Please design the floor that carries the battery and power electrics of a stair climber, between its two side plates. Positions are x from the nose, y from the middle, z from the ground, in mm.

- Side plates: inner faces at y = ±90. M6 studs come through each at x = 310, 412 and 612, z = 39.
- Battery: 175 long, 166 wide, 125 high, 8.7 kg, from x = 424 to 599. It must not slide back. An angle in front of it takes two M4 screws at x = 408, y = ±45.
- Controller, relay and fuse, M4 screws: (262, 78), (262, -34), (326, 77), (326, 33), (374, 79), (374, 25).
- The cover's rear lip rests at z = 147, with M4 screws at x = 620, y = ±28.
- Five cables pass the battery's rear end between y = -90 and -82, at z = 55 to 85. A clip post, pressed into a 7.1 mm hole, stands behind the battery at y = -56, z = 58.
- Stair edges reach z = 12. The motor's underside is at z = 83, and below that height the reducer ends at x = 212 and its gear case at x = 218.

Water gets thrown in from the nose. We need 150 a year.

One folded part can be floor, battery stop and cover support, so I laser cut and bend it from 2.28 mm S235 and powder coat it. The underside is at z = 26, 14 mm above a stair edge.

The sides rise to z = 52, enough to take the studs at z = 39, and run 10 mm past the last one. A back wall at x = 601 stops the battery 2 mm behind its end. It rises to a 90 mm wide shelf at z = 147 for the cover. The wall is 164 mm wide, which leaves the 8 mm gap that the cables need.

The front wall stops splashes and ends at z = 74, 9 mm below the motor. Water that still gets in leaves at the four open corners, beside the ends of the front and back walls. What creeps under the battery leaves through a 120 x 110 mm window there, which keeps at least 27 mm of floor under each edge.

Sheet this thin holds few threads, so the screw holes are sized for self-clinching nuts: 5.4 mm for M4 and 8.7 mm for M6.

The model, in CadQuery:

```python
"""Tray."""

import cadquery as cq

SIDES = (-1, 1)
THIN = 2.28
CLINCH = {4: (5.4, 7.9, 2), 5: (6.4, 8.7, 2), 6: (8.7, 11, 4)}  # self-clinching nuts: hole, body, height
INNER_Y = 90
CARCASS = 7
LUG_H = 12
LAND_Z = LUG_H + CARCASS
POST_RISE = 20
POST_Z = LAND_Z + POST_RISE
TRAY_POSTS = [(x, POST_Z) for x in (310, 412, 612)]  # none beside the battery
TRAY_X, TRAY_Z, TRAY_SIDE, BULKHEAD_X, BULKHEAD_Y, SHELF_X, SHELF_Y = 222, 26, 52, 601, 82, 630, 45
SPLASH_Z, TRAY_EAR, TRAY_RELIEF = 74, 10, 6  # the front wall's top; how far the sides run on past the last post
FLOOR_Z = TRAY_Z + THIN
BATTERY = (175, 166, 125)
BATTERY_X = 424
STOP_SCREWS = [(BATTERY_X - 16, k * 45) for k in SIDES]
DRAIN = (120, 110)  # a window in the floor under the battery
LOOM_CLIP = (-56, 72)
CLIP_EAR = 14
CLIP_POST = (7.1, 16)
CLIP_SCREW = (LOOM_CLIP[0], LOOM_CLIP[1] - CLIP_EAR)
CONTROLLER, RELAY, FUSE = (262, 22), (326, 55), (374, 52)
CONTROLLER_EAR, RELAY_EAR, FUSE_EAR = 56, 22, 27
UNIT_SCREWS = [(x, y + k * ear) for k in SIDES for (x, y), ear in ((CONTROLLER, CONTROLLER_EAR), (RELAY, RELAY_EAR), (FUSE, FUSE_EAR))]
WELL_Z = 147
COVER_SCREWS = [(620, k * 28) for k in SIDES]


def outline(points):
    """A sketch through corners (x, y), or (x, y, r) where the corner is rounded."""
    corners = [p[:2] for p in points]
    sketch = cq.Sketch().polygon(corners + corners[:1])
    for p in points:
        if len(p) > 2:
            corner = cq.selectors.NearestToPointSelector((p[0], p[1], 0))
            sketch = sketch.reset().vertices(corner).fillet(p[2])
    return sketch.reset()


r, start, end = 2, TRAY_X + TRAY_RELIEF, BULKHEAD_X - TRAY_RELIEF
back, shelf = BULKHEAD_X + THIN, WELL_Z - THIN
inside = INNER_Y - THIN

channel = outline([
    (-INNER_Y, TRAY_SIDE), (-INNER_Y, TRAY_Z, r + THIN), (INNER_Y, TRAY_Z, r + THIN), (INNER_Y, TRAY_SIDE),
    (inside, TRAY_SIDE), (inside, FLOOR_Z, r), (-inside, FLOOR_Z, r), (-inside, TRAY_SIDE),
])
bulkhead = outline([
    (end, TRAY_Z), (back, TRAY_Z, r + THIN), (back, shelf, r), (SHELF_X, shelf),
    (SHELF_X, WELL_Z), (BULKHEAD_X, WELL_Z, r + THIN), (BULKHEAD_X, FLOOR_Z, r), (end, FLOOR_Z),
])
front = outline([
    (start, TRAY_Z), (TRAY_X, TRAY_Z, r + THIN), (TRAY_X, SPLASH_Z),
    (TRAY_X + THIN, SPLASH_Z), (TRAY_X + THIN, FLOOR_Z, r), (start, FLOOR_Z),
])

ears = (
    cq.Workplane("XY", origin=(end, 0, FLOOR_Z + r))
    .pushPoints([(0, k * (INNER_Y - THIN / 2)) for k in SIDES])
    .box(TRAY_POSTS[-1][0] + TRAY_EAR - end, THIN, TRAY_SIDE - FLOOR_Z - r, centered=(False, True, False))
)
shelf_notches = (
    cq.Workplane("XY", origin=(BULKHEAD_X, 0, WELL_Z - 10))
    .pushPoints([(0, k * (SHELF_Y + 25)) for k in SIDES])
    .box(2 * (SHELF_X - BULKHEAD_X), 50, 10, centered=(True, True, False))
)
clip_hole = (
    cq.Workplane("YZ", origin=(BULKHEAD_X, 0, 0))
    .moveTo(*CLIP_SCREW)
    .circle(CLIP_POST[0] / 2)
    .extrude(THIN)
)
drain = (
    cq.Workplane("XY", origin=(BATTERY_X + BATTERY[0] / 2, 0, TRAY_Z))
    .rect(*DRAIN)
    .extrude(THIN)
    .edges("|Z")
    .fillet(12)
)
post_holes = cq.Workplane("XZ").pushPoints(TRAY_POSTS).circle(CLINCH[6][0] / 2).extrude(INNER_Y, both=True)
floor_holes = (
    cq.Workplane("XY", origin=(0, 0, TRAY_Z))
    .pushPoints(UNIT_SCREWS + STOP_SCREWS)
    .circle(CLINCH[4][0] / 2)
    .extrude(THIN)
)
cover_holes = (
    cq.Workplane("XY", origin=(0, 0, shelf))
    .pushPoints(COVER_SCREWS)
    .circle(CLINCH[4][0] / 2)
    .extrude(THIN)
)

result = (
    cq.Workplane("YZ", origin=(start, 0, 0))
    .placeSketch(channel)
    .extrude(end - start)
    .union(ears)
    .union(cq.Workplane("XZ").placeSketch(bulkhead).extrude(BULKHEAD_Y, both=True))
    .union(cq.Workplane("XZ").placeSketch(front).extrude(BULKHEAD_Y, both=True))
    .cut(clip_hole)
    .cut(shelf_notches)
    .cut(drain)
    .cut(post_holes)
    .cut(floor_holes)
    .cut(cover_holes)
)
```
